Under each motor of a spraying drone, a clamp ends in a flat downward fin, 15 mm thick, split along its middle from the inner end. This part hangs either a spray stem or a camera from the fin. From the fin's lower edge, two M4 holes cross it 7 mm up and 24 mm apart; the split ends between them. Both are tapped only in the far half, and the inner screw should also help to close the split. What hangs below has a flat top, at least 24 mm across, with two upright M4 threads 12 mm apart along the fin, midway between the cross holes. The load is under 0.3 kg, shaken at up to 67 Hz and rinsed with pesticide, and it must not twist round. Five per machine come to 600 a year.

A channel that straddles the fin can't twist, and it has the same section all along, so I extrude it in 6061, saw it to 40 mm, drill, tumble and clear-anodise it. At 600 a year that beats milling each one from solid.

The slot is 15.6 mm wide, with 0.6 mm chamfers to lead it on. A closer fit, say 15.1 mm, is too tight for an extrusion: such a slot varies by about 0.25 mm either way, so it could come out at 14.85 mm and not go onto the 15 mm fin. At 15.6 mm it is never under 15.35 mm, which also allows for the fin's own tolerance; the screws take up the play. The sides are 3.2 mm thick and reach 13 mm up, past the cross holes. Those holes are 4.5 mm, clear in both sides, so a screw bears on the near side and pulls the fin's tapped half toward it. At the inner hole, where the fin is split, this also helps to close the split.

The floor is 8 mm thick. Two M4 countersunk screws go down through it from inside the slot, their heads just below the surface so that the fin can seat. They hold the stem or camera at two points, which fixes its direction, and the fin then covers them.

CAD program (OpenSCAD, mm):

```openscad
/* Fin shoe. x runs outward along the fin from midway between the cross holes, and z runs up, with the fin's lower edge at z = -40.
SHOE_SCREWS_X and STEM_X are measured from the motor's axis. */

$fn = 96;

CLEAR = 4.5;  // clearance hole for M4 screws
LEAD_IN = 0.6;
FIN_T = 15;
SLOT_PLAY = 0.6;  // the slot is left as extruded, and varies by 0.25 either way
FIN_Z = -40;
PINCH_Z = -33;
SHOE_SCREWS_X = [10, 34];
STEM_X = 22;
SHOE_L = 40;
SHOE_W = 22;
SHOE_TOP = -27;
SHOE_Z = -48;
FOOT_SCREWS_X = [-6, 6];
COUNTERSINK_D = 9.4;
eps = 0.01;

module shoe_section() {
    slot = (FIN_T + SLOT_PLAY) / 2;
    difference() {
        translate([-SHOE_W / 2, SHOE_Z])
            square([SHOE_W, SHOE_TOP - SHOE_Z]);
        polygon([
            [-slot, FIN_Z],
            [slot, FIN_Z],
            [slot, SHOE_TOP - LEAD_IN],
            [slot + LEAD_IN + eps, SHOE_TOP + eps],
            [-slot - LEAD_IN - eps, SHOE_TOP + eps],
            [-slot, SHOE_TOP - LEAD_IN]
        ]);
    }
}

// A 90 degree countersunk hole, down through the foot from z = 0
module foot_hole() {
    depth = FIN_Z - SHOE_Z;
    sink = (COUNTERSINK_D - CLEAR) / 2;
    translate([0, 0, -depth - eps])
        cylinder(d = CLEAR, h = depth + 2 * eps);
    translate([0, 0, -sink])
        cylinder(r1 = CLEAR / 2, r2 = COUNTERSINK_D / 2 + eps, h = sink + eps);
}

difference() {
    rotate([90, 0, 90])
        linear_extrude(height = SHOE_L, center = true)
            shoe_section();
    for (x = SHOE_SCREWS_X)
        translate([x - STEM_X, 0, PINCH_Z])
            rotate([90, 0, 0])
                cylinder(d = CLEAR, h = 2 * SHOE_W, center = true);
    for (x = FOOT_SCREWS_X)
        translate([x, 0, FIN_Z])
            foot_hole();
}
```
